This is the lid of a pool robot's dirt basket. All the water leaves the basket upward through it, 34 m³/h, and the customer takes it off by hand. Heights are from the basket's rim.

- Basket mouth: 328 x 200 mm inside, corner radius 10 mm, narrowing downward by 1.5° a side.
- Mesh: PP, 0.5 mm, to be welded on. It must lie inside the basket.
- Hold-down: seven ribs of the hull above touch the lid at height 3. They are 3 mm wide, 202 mm long, run across the basket and stand at 0, 26, 72 and 116 mm either side of its middle.
- When the mesh clogs, water pushes up with 4 kPa.
- Room: 350 x 215 mm.
- Chlorinated water and rough hands; 1,500 a year.

The lid has to be mostly hole and still carry the mesh. It is a 3 mm PP grid with 20 windows of 58 x 42 mm between 5 mm bars. That opens 48,000 mm², so the water passes at 0.2 m/s. PP welds to the PP mesh, which lies under the grid where the flow presses it against the bars.

A skirt, 6 mm deep and about 2 mm thick, plugs into the basket. At the rim it measures 327 x 199 mm, which leaves 0.5 mm of play a side. PP mouldings of this length vary by about ±0.5 mm each, so the largest lid and the smallest basket use up 1 mm, all the play there is; with 0.1 mm a side they would jam. The skirt's 3° taper helps it to enter. No clip is needed, since the hull's ribs hold the lid down; they cross the lengthwise bars and rest on them.

Beyond the last rib the grid overhangs. At 4 kPa a bar there carries 0.19 N/mm over the 48 mm from the rib to the basket's wall: 217 / 7.5 = 29 MPa if the edge gave no help. That is its weakest place. PP yields at about 30 MPa, so the bars need the help of the edge, which its skirt makes some 20 times as stiff as a bar.

The model, in CadQuery:

```python
"""Filter frame. The basket's lid: its skirt plugs into the basket, and the hull's ribs hold it down. The basket's rim lies at z = 82."""

import cadquery as cq

FILTER_X = 166
FILTER_Y = 102
FILTER_RIM = 82
FILTER_TOP = 85
FILTER_WALL = 2


def slab(w, h, z0, z1, draft, r):
    """A rounded block or pocket, w by h at z0 and narrowing toward z1."""
    plane = cq.Plane(origin=(0, 0, z0), xDir=(1, 0, 0), normal=(0, 0, 1 if z1 > z0 else -1))
    outline = cq.Sketch().rect(w, h).vertices().fillet(r)
    return cq.Workplane(plane).placeSketch(outline).extrude(abs(z1 - z0), taper=draft)


x, y = FILTER_X - FILTER_WALL - 0.5, FILTER_Y - FILTER_WALL - 0.5  # the skirt's play: lid and basket each vary by 0.5 in length
windows = cq.Sketch().rarray(63, 47, 5, 4).rect(58, 42).reset().vertices().fillet(4)

result = (
    slab(2 * FILTER_X + 4, 2 * FILTER_Y + 4, FILTER_RIM, FILTER_TOP, 1.5, 14)
    .union(slab(2 * x, 2 * y, FILTER_RIM, FILTER_RIM - 6, 3, 12 - FILTER_WALL))
    .cut(slab(2 * x - 4.2, 2 * y - 4.2, FILTER_RIM - 6, FILTER_RIM, 1.5, 10 - FILTER_WALL))
    .cut(cq.Workplane("XY", origin=(0, 0, FILTER_RIM)).placeSketch(windows).extrude(FILTER_TOP - FILTER_RIM))
)
```
